Task: the side panel of a warehouse robot, which closes the opening through which a drive wheel is changed. x runs from the axle along the robot, z up from the floor.

Its back lies on a plane 409 mm from the robot's centre line; stay within 420. The opening spans x ±112, up to z 214. The two end covers run in under the panel as far as x ±205, and the panel's fastening must hold them as well. Behind them stand steel posts, 5 mm thick, their faces 3.8 mm behind the panel's back. They have M5 threads at x ±218, z 83, and rubber grommets for 5 mm pegs at x ±190, z 190.

The top cover's two halves meet at x 0, and their lower edges, at z 216, need support there. Rack legs may brush the panel. Mechanics want few screws. 4,000 a year.

Mechanics take this panel off for every wheel change, so only two screws hold it. They go through the end covers' wings into the posts and clamp both. Higher up, two moulded pegs push into the grommets and hold the panel without tools.

Pegs, bosses and ribs in one piece call for injection moulding, and PC-ABS takes knocks from rack legs. The panel is 6 mm deep with a 3 mm wall, so its face lies at 415 mm. Four ribs, 1.4 to 1.8 mm thick, stiffen the middle; they are kept thin so that sink marks outside stay faint.

The screw heads sit in 11 mm pockets, where a leg can't catch them. Two hollow bosses at x ±25 reach up to just under z 216 and carry the free ends of the top. The edges slope by 8 degrees, which releases the panel from the mould.

The model, in CadQuery:

```python
"""Flank panel. Lies on its rim: x along the robot, y up, z outward. Its two sunk screws also hold the end covers' wings."""

import cadquery as cq

SIDES = (1, -1)  # the panel's two ends, +x and -x
PASS = {3: 3.4, 4: 4.5, 5: 5.5, 6: 6.6, 8: 9, 10: 11}  # clearance holes, ISO 273
WALL = 3
SKIN_Y = 409
SILL_Z = 68
SEAM_Z = 216
FLANK_T, FLANK_END, FLANK_FOOT, FLANK_NOTCH, FLANK_TIP, FLANK_APEX, FLANK_ARCH = 6, 352, 25, 262, (320, 211), 264, 700
FLANK_SCREW_Z, FLANK_POCKET = 83, 11  # two sunk screws hold each flank
PEG_Z = 190
PEG_D = 5
STRIP_T = 5
POST_X = 190
POST_Y = 405.2
POST_SCREW_X = 28


def figure(*corners):
    """A polygon as a pending wire; the third number rounds that corner."""
    wire = cq.Wire.makePolygon([cq.Vector(x, y, 0) for x, y, _ in corners], close=True)
    for x, y, radius in corners:
        point = cq.Vector(x, y, 0)
        corner = min(wire.Vertices(), key=lambda v: (v.Center() - point).Length)
        wire = wire.fillet2D(radius, [corner])
    return cq.Workplane("XY").newObject([wire]).toPending()


def both_ways(*corners):
    """The same from one half, mirrored left to right."""
    return figure(*corners, *[(-c[0], *c[1:]) for c in corners[::-1] if c[0]])


def cones(d0, d1, z0, z1, places):
    cone = cq.Solid.makeCone(d0 / 2, d1 / 2, z1 - z0)
    return (
        cq.Workplane("XY", origin=(0, 0, z0))
        .pushPoints(places)
        .eachpoint(lambda loc: cone.moved(loc), True)
    )


def flank_outline():
    return both_ways((FLANK_END, FLANK_FOOT, 6), (FLANK_END, SILL_Z, 6), (FLANK_NOTCH, SILL_Z + 4, 3), (*FLANK_TIP, 6), (0, FLANK_APEX, FLANK_ARCH))


FLANK_SCREWS, FLANK_PEGS = [(s * (POST_X + POST_SCREW_X), FLANK_SCREW_Z) for s in SIDES], [(s * POST_X, PEG_Z) for s in SIDES]

hollow, post = FLANK_T - WALL, POST_Y - SKIN_Y
inside = flank_outline().offset2D(-WALL).extrude(hollow, taper=8)
panel = flank_outline().extrude(FLANK_T, taper=8).faces(">Z").edges().fillet(2).cut(inside)

for z in (60, 110, 160, 200):  # ribs
    rib = (
        cq.Workplane("YZ")
        .polyline([(z - 0.7, 0.5), (z + 0.7, 0.5), (z + 0.9, hollow), (z - 0.9, hollow)])
        .close()
        .extrude(POST_X - 12, both=True)
    )
    panel = panel.union(rib)

rests = [(s * 25, SEAM_Z - 4.2) for s in SIDES]  # under the free ends of the top's halves
panel = (
    panel.union(cones(7.6, 8, post, hollow, rests))
    .cut(cones(2.9, 2.7, post, hollow + 1, rests))
    .union(cones(PEG_D, PEG_D + 0.3, post - STRIP_T - 2, hollow, FLANK_PEGS))
    .union(cones(PEG_D - 2, PEG_D, post - STRIP_T - 4, post - STRIP_T - 2, FLANK_PEGS))
    .union(cones(FLANK_POCKET + 5, FLANK_POCKET + 6, 0, hollow, FLANK_SCREWS))
    .cut(cones(FLANK_POCKET, FLANK_POCKET + 0.5, WALL, FLANK_T, FLANK_SCREWS))
    .cut(cones(PASS[6] + 0.2, PASS[6], 0, WALL, FLANK_SCREWS))
)

result = panel
```
